We need a toothed-belt pulley at the rear of a robot's forearm. It drives a 20 mm tube that runs forward to the wrist; a belt 15 mm wide, 5 mm pitch, profile H5M, comes from a motor pulley of 36 teeth. The ratio is 1:1.

Count from the pulley's rear face, forward. A coupling of Ø30, which turns independently on the same axis, fills the centre from 2 to 52 mm. A 12 mm shaft runs from it forward, through our pulley and the tube. From 20 mm on, everything runs inside another pulley with a bore of 47 mm, which narrows to 42 mm from 67 mm on. In it sit our two bearings: 30 × 47 × 9 at 58–67 and 30 × 42 × 7 at 95–102. The tube's end arrives from the front and reaches back to 68 mm; it has 20 round flutes, radius 1.5 and 0.6 deep, and must slide in during assembly.

Peak torque is 10 Nm, at 2,900 rpm. 1,500 a year.

The coupling occupies the place where a hub would normally be, so the pulley becomes a cup. Its recess is Ø33 and 53 mm deep, which clears the coupling by 1.5 mm all round and 1 mm at the bottom. Outside, the cup is Ø40, with a 3.5 mm wall, and turns freely in the 47 mm bore.

36 teeth match the motor's pulley. The toothed face is 17 mm wide for the 15 mm belt. Only the front has a flange, so the belt can be slid on from the rear.

In front of the cup a Ø30 neck carries both bearings. A Ø35 shoulder touches only the first one's inner ring. The belt overhangs: 10 Nm is 350 N at the pitch line, and the nearer bearing takes 350 × 90 / 36 = 875 N, besides the belt's tension.

The neck is broached with 20 ribs for the tube, behind a lead-in cone. C45 is turned, its grooves milled, and the bearing seat ground. Against a solid flange, 3 mm higher than the teeth, the cutter would have no run-out. So the flange is a separate ring of C45, Ø62.2 × 1.5 mm with a 40 mm bore, shrunk (H7/s6) onto the cup against the teeth after milling. The program builds the pulley without this ring, as it is milled.

The part in build123d (millimetres):

```python
"""A5 pulley."""

import math
from build123d import *

def circle(d, count, first=0.0):
    return tuple((d / 2 * math.cos(a), d / 2 * math.sin(a)) for a in (math.radians(first + 360 * k / count) for k in range(count)))


LEAD_IN = 0.5
PLAY = 0.04  # off a pilot or a slip seat
B6806 = (30, 42, 7)
B6906 = (30, 47, 9)
MIDDLE_TUBE = (20, 14)
BELT_PITCH = 5
GROOVE_R = 1.6
GROOVE_DEPTH = 2.16
GROOVE_FLARE = 6
GROOVE_TIP_R = 0.48
FLUTE_R, FLUTE_DEPTH = 1.5, 0.6
SPLINE_LEAD = (1.5, 2.5)  # the cone at a hub's mouth
REAR_TEETH = 36
REAR_FACE = 17
A5_BELT_X = -214
A5_CUP = (40, 33, 53)
PULLEY_BEARING_X, NECK_BEARING_X = -156, -119  # the rear faces of its two bearings; like A5_BELT_X, its own rear face, counted forward from the elbow's axis
CUT = Mode.SUBTRACT


def profile(points, at=Plane.XY):
    """A half section of (radius, height) corners about the z axis of at."""
    return outline(points, Plane(at.origin, at.x_dir, -at.y_dir))


def turn(points, at=Plane.XY, mode=Mode.ADD):
    """Revolves a half section."""
    return revolve(profile(points, at), Axis(at.origin, at.z_dir), mode=mode)


def outline(points, at=Plane.XY):
    """A flat outline of (x, y) corners; a third number rounds that corner."""
    with BuildSketch() as sketch:
        Polygon(*[p[:2] for p in points], align=None)
        for x, y, radius in [p for p in points if len(p) > 2]:
            fillet(sketch.vertices().sort_by_distance((x, y, 0))[0], radius)
    face = sketch.face()
    return at * (face if face.normal_at().Z > 0 else -face)


def polar(radius, angle):
    return radius * math.cos(angle), radius * math.sin(angle)


def flute_spots(d):
    """The centres of a spline's flutes, about 3.5 mm apart."""
    return circle(d + 2 * (FLUTE_R - FLUTE_DEPTH), 4 * (d // 4))


def cut_spline(d, z0, z1):
    """The broached hole for a splined shaft."""
    with BuildSketch(Plane.XY.offset(z0)) as hole:
        Circle((d + PLAY) / 2)
        with Locations(*flute_spots(d)):
            Circle(FLUTE_R - PLAY / 2, mode=CUT)
    extrude(hole.sketch, z1 - z0, mode=CUT)


def pulley_r(teeth):
    return round(teeth * BELT_PITCH / math.pi - 1.14, 1) / 2


def groove_flank(teeth, off=0):
    """One side of a belt groove on +x, so far off the metal: where its floor, its flank and its tip radius end."""
    r, flare = pulley_r(teeth), math.radians(GROOVE_FLARE)
    floor, ahead, across = Vector(r - GROOVE_DEPTH + GROOVE_R, 0), Vector(polar(1, flare)), Vector(polar(1, flare + math.pi / 2))
    beside = floor + across * (GROOVE_R + GROOVE_TIP_R)
    tip = beside + ahead * (math.sqrt((r - GROOVE_TIP_R) ** 2 - beside.dot(across) ** 2) - beside.dot(ahead))
    return floor + across * (GROOVE_R - off), tip - across * (GROOVE_TIP_R + off), tip.normalized() * (r + off)


def cut_grooves(teeth, z0, z1):
    floor, flank, tip = groove_flank(teeth)
    with BuildSketch(Plane.XY.offset(z0)) as gap:
        with BuildLine():
            RadiusArc((pulley_r(teeth) - GROOVE_DEPTH, 0), floor, GROOVE_R)
            Line(floor, flank)
            RadiusArc(flank, tip, -GROOVE_TIP_R)
            Polyline(tip, tip * 1.05, (tip.X * 1.05, 0))
            mirror(about=Plane.XZ)
        make_face()
    cutter = Solid.extrude(gap.sketch.face(), (0, 0, z1 - z0))
    add([Rot(0, 0, 360 * k / teeth) * cutter for k in range(teeth)], mode=CUT)


def pulley_rim(teeth, face):
    """The outer half section of a pulley's teeth; the rear end leads the belt on, and the flange, a separate ring, is shrunk on in front after milling."""
    r = pulley_r(teeth)
    return [(r - 1, 0), (r, 1), (r, face)]


def spline_bore(d, z0, z1):
    """The half section of a hub's bore before it is broached; the shaft comes in through the cone at z1."""
    r, (wider, deep) = d / 2 - FLUTE_DEPTH + 0.1, SPLINE_LEAD
    return [(r + 1, z0), (r, z0 + 1), (r, z1 - deep), (r + wider, z1)]


def ring_shoulder(bearing):
    """The radius of a shoulder that touches only a bearing's inner ring."""
    return bearing[0] / 2 + 2.5


def a5_pulley_sections():
    """It is cupped over the coupling, and takes the tube's spline; z = 0 is its rear face, and z points forward."""
    (outside, recess, depth), rim, neck = A5_CUP, pulley_rim(REAR_TEETH, REAR_FACE), B6906[0] / 2
    seat, end = PULLEY_BEARING_X - A5_BELT_X, NECK_BEARING_X + B6806[2] - A5_BELT_X
    outer = rim + [(outside / 2, rim[-1][1]), (outside / 2, seat - 1), (ring_shoulder(B6906), seat - 1), (ring_shoulder(B6906), seat), (neck, seat),
                   (neck, end - LEAD_IN), (neck - LEAD_IN, end)]
    return outer, [(recess / 2 + LEAD_IN, 0), (recess / 2, LEAD_IN), (recess / 2, depth)] + spline_bore(MIDDLE_TUBE[0], depth, end)


def shaft_pulley(outer, inner, shaft):
    with BuildPart() as part:
        turn(outer + inner[::-1])
        cut_grooves(REAR_TEETH, 0, REAR_FACE)
        cut_spline(shaft, inner[-4][1], inner[-1][1])
    return part.part


result = shaft_pulley(*a5_pulley_sections(), MIDDLE_TUBE[0])
```
